When the driver lets go of a car's inside door handle, this spring swings the lever back and holds it quiet on its rest stop. It works round a 7.88 mm pivot pin, in the 25 mm between a bracket wall and the lever's hub, and must keep the lever from sliding more than 1.5 mm towards that wall. Measured from the pin's axis, it can push on a bracket edge 12 mm towards the grip and 23 mm down, beside the wall, and under a lug on the lever's arm, which slopes down at 54° the other way; the lug covers 16 to 25 mm along that slope. The lever turns 36°, 50,000 times, in a dry cabin. Torque must be at least 350 N mm at rest and at most 630 N mm at full pull, for 20,000 handles a year with one spring each.

The torque may not even double over 36°, so the spring must be soft and well wound up at rest. A torsion spring round the pin does this in the room given: about 12 turns of 1.8 mm music wire, 12.5 mm outside, with a rate of about 4.4 N mm per degree. Wound up 90° it gives 396 N mm at rest and 554 at full pull.

The bending stress is then 32 × 554 / (π × 1.8³) = 970 MPa, or about 1,110 at the coil's inside, 56% of the wire's strength.

The coil is close wound and fills the 25 mm. It goes solid within 0.95 mm, so it also locates the lever. Pulling winds it tighter, and its bore shrinks from 8.9 to 8.8 mm, still clear of the pin.

Both legs are straight and leave the coil at a tangent: 29.5 mm to pass the bracket's edge, 32 mm to pass the lug. A CNC former winds it; it is then zinc plated and baked. The model shows it fitted and already wound up 90°, so it must not be wound to that shape, which would leave no torque at rest. Free, it has 12.11 turns, is 12.7 mm outside and 25 mm long, and its moving leg is turned back 90°, against the pull.

The model, in CadQuery:

```python
"""Spring, as fitted: wound up 90 degrees, at rest. The fixed leg bears on the bracket's edge, the moving leg under the lug.
The pull winds the coil up. Origin: on the pin's axis, 20.4 from the wall; the grip is towards -X, up is +Z."""

from math import asin, atan2, cos, degrees, hypot, radians, sin
import cadquery as cq

SHEET = 2
PIVOT_Z = 21
WALL_Y = 23.4
SEAT_DEPTH = 1
SEAT_Y = WALL_Y - SHEET - SEAT_DEPTH  # from the origin to the wall's face round the pin
BAY_X0 = -12
GRIP_Y = 12.5
ARM_ANGLE = 54
BOSS_Y0 = -7.9
WIRE, COIL_D, TURNS = 1.8, 12.5, 12  # close wound: the coil is also the spacer that keeps the lever away from the wall
MOVING_LEG, FIXED_LEG = 32, 29.5
COIL_R = (COIL_D - WIRE) / 2
COIL_Y0, COIL_Y1 = WIRE / 2 - SEAT_Y, GRIP_Y + BOSS_Y0 - WIRE / 2
FIXED_LEG_LEAN = degrees(atan2(-BAY_X0, PIVOT_Z + SHEET) - asin(COIL_D / 2 / hypot(BAY_X0, PIVOT_Z + SHEET)))
WRAP = 360 * TURNS + 90 - FIXED_LEG_LEAN + ARM_ANGLE
PITCH = (COIL_Y1 - COIL_Y0) * 360 / WRAP


def turned(u, v, angle):
    return u * cos(radians(angle)) - v * sin(radians(angle)), u * sin(radians(angle)) + v * cos(radians(angle))


def on_arm(along, across):
    return turned(along, across, -ARM_ANGLE)


def spring_legs():
    """Each leg's tip and the point where it leaves the coil: the fixed leg, then the moving one."""
    fixed = [cq.Vector(x, COIL_Y0, z) for x, z in (turned(-COIL_R, -along, -FIXED_LEG_LEAN) for along in (FIXED_LEG, 0))]
    moving = [cq.Vector(x, COIL_Y1, z) for x, z in (on_arm(along, COIL_R) for along in (MOVING_LEG, 0))]
    return fixed, moving


legs, centre = spring_legs(), cq.Vector(0, COIL_Y0, 0)
coil_plane = cq.Plane(origin=centre, xDir=legs[0][1] - centre, normal=(0, 1, 0))
coil = cq.Wire.makeHelix(PITCH, COIL_Y1 - COIL_Y0, COIL_R).moved(coil_plane.location)
spring = (
    cq.Workplane(cq.Plane(origin=coil.startPoint(), normal=coil.tangentAt(0)))
    .circle(WIRE / 2)
    .sweep(coil, isFrenet=True)
)
ends = [spring.faces("<Y").val(), spring.faces(">Y").val()]
for end, (tip, root) in zip(ends, legs):
    spring = spring.union(cq.Workplane(obj=cq.Solid.extrudeLinear(end, tip - root)))

result = spring
```
